Body of a liquid cold plate for a 1,000 W chip, 20,000 a year. Datum: plan centre, x lengthwise. Coolant, 1.5 l/min, 15 bar, at most 1.5 m/s, enters at x −16 and leaves at x 16 through sockets on top: spigot 8.9, foot 16 x 11, R3.6, round a 13 barrel, sunk 0.4. A finned base 66.5 x 60.5, R7.25, closes it below; its tips stand 2.55 above its rim. On them lies a 0.5 sheet, 58.5 x 52.5, R3.25, slotted at x 0, with outlets at x ±16. The frame above, 150 x 76.8, has 3.8 pips, 1.5 long, at y ±32, M3 screws reaching 4.5 deep at x −60.7 and 57.8, y ±25.5, and a hole at 71.6, 34.2. Sprung screws need x 37.5 to 52, y beyond 29, R4 corners, clear, mirrored. Two 3 mm dowels hang at x ±42, y 15.

Oxygen-free copper suits both the heat and a vacuum braze, which seals base, sheet and sockets at once. The body is sawn from flat bar and milled from both faces.

Its 6.5 thickness is a 3.5 room for fins and sheet, 1.5 of duct and a 1.5 roof. The room, 59 x 53, leaves the base a braze land 3.75 wide.

One 8 mm feed would run at 2.1 m/s, so it forks round an island that also ties the roof down. The 10 mm return stresses its roof to 1.5 x 10²/(2 x 1.5²) = 33 MPa, against about 60 at yield for soft copper.

Lobed recesses, 0.1 larger a side than the feet, set the sockets' angle. One pip hole is 0.6 longer, to take up scatter between the pips. The M3 threads lie outside the wet room. Dowel holes of 2.98 give a press fit and stop 4.2 deep. Shallow cuts on top mark the flow direction and frame the serial code.

The model, in CadQuery:

```python
"""Cover."""

from math import atan2, degrees, hypot
import cadquery as cq

LENGTH, WIDTH, CORNER_R = 150, 76, 1.8
NOTCH_X0, NOTCH_X1, NOTCH_Y, NOTCH_R = 36.7, 52.6, 28.2, 4.5  # room for the module's sprung screws
CORNER_HOLE = (71.6, 34.2)
SCREWS = [(x, y) for x in (-60.7, 57.8) for y in (-25.5, 25.5)]
SCREW_D = 3
COVER_T, PORT_X, PORT_D = 6.5, 16, 9
COVER_HOLE_D, COVER_HOLE_SINK = 4, 5
RELIEF, RELIEF_H = 8, 1.5  # square step under the corner hole: its side, its height
LABEL_X, LABEL_D, LABEL_DEPTH = -33, 14, 0.4
CODE_X, CODE_W, CODE_H, MARK_ARM, MARK_W, MARK_DEPTH = 48.8, 8.6, 10, 2.2, 0.4, 0.2
ARROW_Y, ARROW_L, ARROW_W, ARROW_HEAD = 9.7, 4.6, 1.8, 3.4
SEAT_L, SEAT_W, SEAT_R, SEAT_DEPTH = 67, 61, 7.5, 0.4  # recess for the fin base
ROOM_L, ROOM_W, POCKET_R = 59, 53, 3.5  # wet room: the fins and a gallery round them
FEED_W, HEADER_L, RETURN_W, DUCT_H = 8, 48, 10, 1.5  # ducts above the flow sheet
INLET_D, BRANCH_Y, ISLAND_R = 11, 11, 1  # the feed forks round an island that ties its roof to the sheet
PINS = [(-42, 15), (42, 15)]
PIN_HOLE_D, PIN_HOLE_DEPTH = 2.98, 4.2
FOOT_DEPTH, FOOT_PLAY = 0.4, 0.1  # a lobed recess sets each socket's angle for the braze; play a side
PIP_Y = 32
PIP_D = 3.8
PIP_PLAY = 0.2
PIP_HOLE_DEPTH, PIP_SLOT = 2, 0.6  # the far pip's hole is longer by this, for the casting's scatter
FIN_H = 2.5
LAND_STEP = 0.05
SHEET_T = 0.5
FOIL = 0.025  # braze gap on each side of the sheet; pocket step, fin height and sheet each hold 0.02
ROOM_H = SEAT_DEPTH + LAND_STEP + FIN_H + SHEET_T + 2 * FOIL
SOCKET_D = 13
LOBE_L = 16
LOBE_W = 11
LOBE_R = 3.6
LOBE_BLEND = 2.2


def outline():
    """The plate with its four notches."""
    return (
        cq.Workplane()
        .rect(LENGTH, WIDTH)
        .extrude(COVER_T)
        .rarray(NOTCH_X0 + NOTCH_X1, WIDTH, 2, 2)
        .rect(NOTCH_X1 - NOTCH_X0, WIDTH - 2 * NOTCH_Y)
        .cutBlind(COVER_T)
        .edges("|Z")
        .filter(lambda e: abs(e.Center().y) < WIDTH / 2 - 1)
        .fillet(NOTCH_R)
        .edges("|Z")
        .filter(lambda e: abs(e.Center().y) > WIDTH / 2 - 1)
        .fillet(CORNER_R)
    )


def pocket(length, width, radius, depth):
    return cq.Workplane().rect(length, width).extrude(depth).edges("|Z").fillet(radius)


def ducts():
    """The forked feed from the inlet to a header over the middle of the fins, and the return across the outlet."""
    height = ROOM_H + DUCT_H
    feed = cq.Workplane().slot2D(HEADER_L, FEED_W, 90).extrude(height)
    for y in -BRANCH_Y, BRANCH_Y:
        branch = (
            cq.Workplane()
            .transformed(rotate=(0, 0, degrees(atan2(y, PORT_X))), offset=(-PORT_X / 2, y / 2, 0))
            .rect(hypot(PORT_X, y), FEED_W)
            .extrude(height)
        )
        feed = feed.union(branch)
    feed = feed.union(cq.Workplane().center(-PORT_X, 0).circle(INLET_D / 2).extrude(height))
    # the island's three corners
    feed = feed.edges("|Z").filter(lambda e: abs(e.Center().y) < FEED_W / 2).fillet(ISLAND_R)
    return feed.union(pocket(RETURN_W, ROOM_W, POCKET_R, height).translate((PORT_X, 0, 0)))


def arrows():
    """One points into the inlet, the other away from the outlet."""
    neck = (ARROW_L - ARROW_HEAD) / 2
    half = [(ARROW_W / 2, -ARROW_L / 2), (ARROW_W / 2, neck), (ARROW_HEAD / 2, neck)]
    points = [*half, (0, ARROW_L / 2), *[(-x, y) for x, y in reversed(half)]]
    return [[(s * (PORT_X + x), ARROW_Y + s * y) for x, y in points] for s in (-1, 1)]


def lobes():
    """The recess for a socket's foot, with its play."""
    return (
        pocket(LOBE_L + 2 * FOOT_PLAY, LOBE_W + 2 * FOOT_PLAY, LOBE_R + FOOT_PLAY, FOOT_DEPTH)
        .union(cq.Workplane().circle(SOCKET_D / 2 + FOOT_PLAY).extrude(FOOT_DEPTH))
        .edges("|Z")
        .filter(lambda e: hypot(e.Center().x, e.Center().y) < SOCKET_D / 2 + 2 * FOOT_PLAY)
        .fillet(LOBE_BLEND - FOOT_PLAY)
    )


cover = (
    outline()
    .cut(pocket(2 * RELIEF, 2 * RELIEF, POCKET_R, RELIEF_H).translate((LENGTH / 2, WIDTH / 2, 0)))
    .cut(pocket(SEAT_L, SEAT_W, SEAT_R, SEAT_DEPTH))
    .cut(pocket(ROOM_L, ROOM_W, POCKET_R, ROOM_H))
    .cut(ducts())
    .pushPoints(PINS)
    .circle(PIN_HOLE_D / 2)
    .cutBlind(PIN_HOLE_DEPTH)
)
for x in -PORT_X, PORT_X:
    cover = cover.cut(lobes().translate((x, 0, COVER_T - FOOT_DEPTH)))

top = cq.Workplane(origin=(0, 0, COVER_T))
cover = (
    cover.copyWorkplane(top)
    .pushPoints([(0, -PIP_Y)])
    .circle((PIP_D + PIP_PLAY) / 2)
    .cutBlind(-PIP_HOLE_DEPTH)
    .pushPoints([(0, PIP_Y)])
    .slot2D(PIP_SLOT + PIP_D + PIP_PLAY, PIP_D + PIP_PLAY, 90)
    .cutBlind(-PIP_HOLE_DEPTH)
    .pushPoints([(-PORT_X, 0), (PORT_X, 0)])
    .hole(PORT_D)
    .pushPoints(SCREWS)
    .hole(SCREW_D)  # tapped M3
    .pushPoints([CORNER_HOLE])
    .cskHole(COVER_HOLE_D, COVER_HOLE_SINK, 90)
    .pushPoints([(LABEL_X, 0)])
    .hole(LABEL_D, LABEL_DEPTH)
)
for points in arrows():
    cover = cover.polyline(points).close().cutBlind(-MARK_DEPTH)

# the two corner marks: upright arms, then level ones
x, y = -CODE_W / 2, CODE_H / 2
cover = (
    cover.pushPoints([(CODE_X + s * x, s * (y - MARK_ARM / 2)) for s in (1, -1)])
    .slot2D(MARK_ARM + MARK_W, MARK_W, 90)
    .cutBlind(-MARK_DEPTH)
    .pushPoints([(CODE_X + s * (x + MARK_ARM / 2), s * y) for s in (1, -1)])
    .slot2D(MARK_ARM + MARK_W, MARK_W)
    .cutBlind(-MARK_DEPTH)
)

result = cover
```
